Bottom tray of a tracked pool cleaner, under chlorinated water. Origin: floor, mid-machine; x across, y along travel, z up, in mm. Both ends and sides match by a half turn.

- Body rests at z 120; its 4.6 holes are at x 0 and ±130, y ±120.
- Motor box, 281 x 72, bottom z 34, hangs by ears at (±154, ±43), underside z 109.8. The cable can pull it up with 250 N at x −55.
- Right side: 19 mm pulley journal at y 0, z 68. Rollers, bore 12.9, x 182 to 205, at (y, z) = (66.1, 78) and (−90, 92.9). Side cover fixes at x 204, y ±119, z 45; from x 205 its 12.4 sockets hold the ends of the rollers' studs.
- Nozzle 150 x 20 at (−40, −94) slides 10 up. Its 4.2 screws stand 86 to each side, in 7.5 springs reaching from z 17 to 42.
- Drain flap, 52 across, 4.9 plug, at (112, −80).
- Float, 179 x 24 at its foot, at y −52.5 to −76.5.
- Brushes: 112 across out to x ±137.5 and 108 to ±146, tapering beyond to a 57 neck; axes y ±171, z 56.
- 20,000 a year.

Nearly everything locates on this tray, so one injection moulding carries all the seats. ABS suits it: it is tough and lies out of the sun. Walls and floor are 3 mm.

The brushes reach in to y 115 at axle height but end at z 112. The tray therefore stays narrow below and widens to a 254 mm rim above them, for the body's six screws.

Four hollow pillars rise to the motor box's ears. The 250 N pull sits off the middle and puts 85 N on each of the two nearer screws. The hollows avoid thick plastic. Closed triangular columns at the corners, which reach y 126 only beside the brushes' necks, back the side covers' posts, which stand in box brackets.

The core forms the inside. A slide at each side forms the posts, the 12 mm hollow roller studs and the pulley's 19.1 mm bearing. A collar stiffens each nozzle opening, and a fence holds each float. Slots round the flap's plug hole let the water drain.

The part in build123d (millimetres):

```python
"""Chassis."""

import math
from build123d import *

WALL = 2.6
DRAFT, RIB_DRAFT, PIN_DRAFT = 1.0, 0.6, 0.55
ROOT_R = 0.6  # at the roots of ribs and bosses; walls meet in a radius of half their thickness
CUT = Mode.SUBTRACT
XY = Plane.XY
YZ = Plane.YZ
ST42 = (4.2, 3.35, 4.6, 8.8)
BELT = 3
TOOTH_H = 3.2
PITCH = 8
WHEEL_TEETH = 30
PULLEY_TEETH = 35
WHEEL_R, PULLEY_R = (n * PITCH / math.tau for n in (WHEEL_TEETH, PULLEY_TEETH))
DRIVE_Z = 68
ROLLER_D = 30
ROLLER_X0 = 182
STUD_D = 12
STUD_END = 216
CARRIER_R = ROLLER_D / 2 + TOOTH_H + BELT / 2
ROLLERS = SNUB, CARRIER = (66.1, 78), (-90, DRIVE_Z + PULLEY_R - CARRIER_R)  # (y, z): one nips the track against the pulley, one carries its level upper run
PULLEY_X = 179.5
PULLEY_HUB = 19
CHASSIS_X, CHASSIS_Y, CHASSIS_Z, CHASSIS_WALL = 171, 112, 27, 3
FLOOR_Z = CHASSIS_Z + CHASSIS_WALL
BODY_SCREWS = [(x, s * 120) for x in (-130, 0, 130) for s in (-1, 1)]
POST_Y, POST_Z, POST_END = 119, 45, 204
INTAKE_AT = (-40, -94)
INTAKE_L = 150
INTAKE_W = 20
INTAKE_PLAY = 0.25
EAR_X = 86
SPRING_SEAT = 42
DRAIN_AT, DRAIN_D = (112, -80), 42
COLLAR_H, COLLAR_RAMP = 5, 3  # the collar round each intake is open toward the wall, and its ends slope
FLOAT_PLAN = [(-90, -52, 4), (90, -52, 4), (90, -77, 4), (-90, -77, 4)]
BOX_TOP = 114
BOX_FLANGE = 4.2
BOX_SEATS = [(s * 154, t * 43) for s in (-1, 1) for t in (-1, 1)]
BODY_Z = 120


def outline(corners, grow=0.0):
    """A closed wire through corners (u, v) or (u, v, radius), moved outward by grow."""
    points = [Vector(*c[:2]) for c in corners]
    turn = math.copysign(1, sum(a.cross(b).Z for a, b in zip(points, points[1:] + points[:1])))
    ends = []
    for k, (p, c) in enumerate(zip(points, corners)):
        a, b = (p - points[k - 1]).normalized(), (points[(k + 1) % len(points)] - p).normalized()
        bend = math.atan2(a.cross(b).Z, a.dot(b))
        if abs(bend) < 1e-6:
            continue
        out = Vector(a.Y + b.Y, -a.X - b.X).normalized() * turn
        p, convex = p + out * (grow / math.cos(bend / 2)), math.copysign(1, bend * turn)
        r = max(c[2] + convex * grow, 0.4) if len(c) > 2 else 0
        reach = r * math.tan(abs(bend) / 2)
        ends.append((p - a * reach, p - out * (convex * r * (1 / math.cos(bend / 2) - 1)), p + b * reach, r, b))
    edges = []
    for (start, middle, end, r, way), following in zip(ends, ends[1:] + ends[:1]):
        assert (following[0] - end).dot(way) > 0, f"the radii overlap at {middle}"
        if r:
            edges.append(Edge.make_three_point_arc(start, middle, end))
        edges.append(Edge.make_line(end, following[0]))
    return Wire(edges)


def prism(plane, corners, start, end, grow=0.0, draft=0.0):
    """An outline drawn out along the plane's normal; it narrows from start to end by the draft."""
    first = plane.offset(start) * outline(corners, grow)
    if not draft:
        return Solid.extrude(Face(first), plane.z_dir * (end - start))
    return Solid.make_loft([first, plane.offset(end) * outline(corners, grow - abs(end - start) * slope(draft))], ruled=True)


def slope(degrees):
    return math.tan(math.radians(degrees))


def cone(plane, at, start, end, d, draft=0.0):
    """A pin, boss or hole along the plane's normal, d across at its start; it narrows toward its end by the draft."""
    seat = Plane(plane.from_local_coords((*at, start)), x_dir=plane.x_dir, z_dir=plane.z_dir * math.copysign(1, end - start))
    length = abs(end - start)
    return Solid.make_cone(d / 2, d / 2 - length * slope(draft), length, seat) if draft else Solid.make_cylinder(d / 2, length, seat)


def oblong(length, width, radius=0.0, at=(0, 0)):
    """The corners of a rectangle."""
    return [(at[0] + i * length / 2, at[1] + j * width / 2, *[radius][:bool(radius)]) for i, j in ((1, 1), (-1, 1), (-1, -1), (1, -1))]


def creases(shape, where, hollow=True):
    """The sharp inside corners of a shape, or else its sharp outside edges, whose middles pass the test where."""
    meeting, found = {}, []
    for face in shape.faces():
        for edge in face.edges():
            meeting.setdefault(edge, []).append(face)
    for edge, faces in meeting.items():
        middle = edge.position_at(0.5)
        if len(faces) == 2 and where(middle):
            a, b = (face.normal_at(middle) for face in faces)
            if a.get_angle(b) > 30 and shape.is_inside(middle + (a - b).normalized() * 0.05) == hollow:
                found.append(edge)
    return found


def level(z):
    """A test for creases: those at this height."""
    return lambda point: abs(point.Z - z) < 0.01


def opposed(at):
    return [at, (-at[0], -at[1])]


def around(shape, count, start=0.0):
    return [shape.rotate(Axis.Z, start + k * 360 / count) for k in range(count)]


def chassis_form(inset=0.0):
    return prism(XY, oblong(2 * CHASSIS_X, 2 * CHASSIS_Y, 7), BODY_Z + inset, CHASSIS_Z + inset, inset * (slope(DRAFT) - 1), DRAFT)


def intake_ears():
    return [(INTAKE_AT[0] + s * EAR_X, INTAKE_AT[1]) for s in (-1, 1)]


def collar_ramp(grow=0.0):
    """All that lies behind the sloping ends of the front intake's collar."""
    foot = INTAKE_AT[1] - INTAKE_W / 2 + 3
    return prism(YZ, [(foot + COLLAR_RAMP * k, FLOOR_Z + COLLAR_H * k) for k in (-1, 2)] + [(0, FLOOR_Z + 2 * COLLAR_H), (0, FLOOR_Z - COLLAR_H)], -CHASSIS_X, CHASSIS_X, grow)


seat = BOX_TOP - BOX_FLANGE
with BuildPart() as chassis:
    add(chassis_form())
    fillet(chassis.faces().sort_by(Axis.Z)[0].edges(), 4)
    add(prism(XY, oblong(2 * CHASSIS_X - 0.6, 254), BODY_Z - 3, BODY_Z))
    # At each corner a fin and a diagonal web make a closed column, which carries the side cover's post
    column = [(CHASSIS_X - 0.4, 103, 1), (CHASSIS_X - 0.4, 126, 3), (CHASSIS_X - 7, 126, 3), (CHASSIS_X - 30, 103, 1)]
    hollow = [(CHASSIS_X - 4.2, 112.2, 1), (CHASSIS_X - 4.2, 123.4, 1), (CHASSIS_X - 15.4, 112.2, 1)]
    for s, t in ((1, 1), (1, -1), (-1, 1), (-1, -1)):
        add(prism(XY, [(s * x, t * y, r) for x, y, r in column], BODY_Z - 1, POST_Z - 12.5, draft=RIB_DRAFT))
        add(prism(XY, [(s * x, t * y, r) for x, y, r in hollow], BODY_Z - 3, CHASSIS_Z, draft=-RIB_DRAFT), mode=CUT)
    add(chassis_form(CHASSIS_WALL), mode=CUT)
    fillet(creases(chassis.part, lambda point: level(FLOOR_Z)(point) or level(BODY_Z - 3)(point) and abs(point.X) < CHASSIS_X - 30), CHASSIS_WALL / 2)
    add([cone(XY, at, BODY_Z - 16, BODY_Z - 1, ST42[3], -RIB_DRAFT) for at in BODY_SCREWS])
    add([cone(XY, at, BODY_Z, BODY_Z - 17, ST42[1], PIN_DRAFT) for at in BODY_SCREWS], mode=CUT)
    # Seats of the motor box
    add([cone(XY, at, seat - 16, FLOOR_Z - 1, 13, -DRAFT) for at in BOX_SEATS] + [cone(XY, at, seat, seat - 17, ST42[3], -RIB_DRAFT) for at in BOX_SEATS])
    add([cone(XY, at, seat - 18.6, CHASSIS_Z - 1, 8, -DRAFT) for at in BOX_SEATS] + [cone(XY, at, seat, seat - 16, ST42[1], PIN_DRAFT) for at in BOX_SEATS], mode=CUT)
    # Each end: collar and spring seats of the intake, fence of the float, drain
    raised = [prism(XY, oblong(INTAKE_L + 5.4, INTAKE_W + 5.4, 1, INTAKE_AT), FLOOR_Z - 1, FLOOR_Z + COLLAR_H, draft=DRAFT) & collar_ramp()]
    raised += [cone(XY, at, SPRING_SEAT + WALL, FLOOR_Z - 1, 13.4, -DRAFT) for at in intake_ears()] + [cone(XY, at, SPRING_SEAT + 29, SPRING_SEAT, ST42[3], -RIB_DRAFT) for at in intake_ears()]
    raised.append(prism(XY, FLOAT_PLAN, FLOOR_Z - 1, FLOOR_Z + 12, 1.2, DRAFT) - prism(XY, FLOAT_PLAN, FLOOR_Z - 2, FLOOR_Z + 13, -1.1, -DRAFT))
    holes = [prism(XY, oblong(INTAKE_L, INTAKE_W, 4, INTAKE_AT), CHASSIS_Z - 1, FLOOR_Z + 6, INTAKE_PLAY, DRAFT), cone(XY, DRAIN_AT, CHASSIS_Z - 1, FLOOR_Z + 1, 5)]
    holes += [cone(XY, at, SPRING_SEAT, CHASSIS_Z - 1, 8.6, -DRAFT) for at in intake_ears()] + [cone(XY, at, SPRING_SEAT, SPRING_SEAT + 19, ST42[1], PIN_DRAFT) for at in intake_ears()]
    holes += [cone(XY, at, SPRING_SEAT + 18, SPRING_SEAT + 30, ST42[2], -PIN_DRAFT) for at in intake_ears()]  # room for the screw when the intake is set high
    for part in raised:
        add(around(part, 2))
    fillet(creases(chassis.part, level(FLOOR_Z)), ROOT_R)
    add([copy for hole in holes for copy in around(hole, 2)], mode=CUT)
    with BuildSketch(XY.offset(CHASSIS_Z - 1)):
        with Locations(*opposed(DRAIN_AT)):
            Circle(DRAIN_D / 2)
            Circle(7, mode=CUT)
            Rectangle(DRAIN_D + 2, 4, rotation=45, mode=CUT)
            Rectangle(DRAIN_D + 2, 4, rotation=-45, mode=CUT)
    extrude(amount=CHASSIS_WALL + 2, mode=CUT)
    # Each side: bearing of the pulley, the rollers' studs, and the side cover's posts in their box brackets
    wall, posts = CHASSIS_X - 2, [(s * POST_Y, POST_Z) for s in (-1, 1)]
    raised = [cone(YZ, at, POST_END, wall, ST42[3], -PIN_DRAFT) for at in posts] + [cone(YZ, (0, DRIVE_Z), PULLEY_X - 0.5, wall, PULLEY_HUB + 5.6, -DRAFT)]
    for s in (-1, 1):
        bracket = oblong(14.5, 21, 3.5, (s * (POST_Y - 6), POST_Z - 1))
        raised.append(prism(YZ, bracket, POST_END - 5, wall, draft=-RIB_DRAFT) - prism(YZ, bracket, POST_END - 5, wall + 0.8, -2, RIB_DRAFT))
    for at in ROLLERS:
        raised += [cone(YZ, at, STUD_END - 1, wall, STUD_D, -PIN_DRAFT), cone(YZ, at, STUD_END - 1, STUD_END, STUD_D, 30)]
    holes = [cone(YZ, at, POST_END, CHASSIS_X - 1.5, ST42[1], PIN_DRAFT) for at in posts] + [cone(YZ, at, STUD_END, CHASSIS_X - 0.5, STUD_D - 4.4, PIN_DRAFT) for at in ROLLERS]
    holes.append(cone(YZ, (0, DRIVE_Z), wall - 4, PULLEY_X, PULLEY_HUB + 0.1, -PIN_DRAFT))
    add([copy for part in raised for copy in around(part, 2)])
    fillet(creases(chassis.part, lambda point: wall < abs(point.X) < CHASSIS_X and abs(point.Y) < CHASSIS_Y - 12), CHASSIS_WALL / 2)
    add([copy for at in ROLLERS for copy in around(prism(YZ, oblong(2, 18, at=at), ROLLER_X0, wall, draft=-DRAFT), 2)])
    add([copy for hole in holes for copy in around(hole, 2)], mode=CUT)

result = chassis.part
```
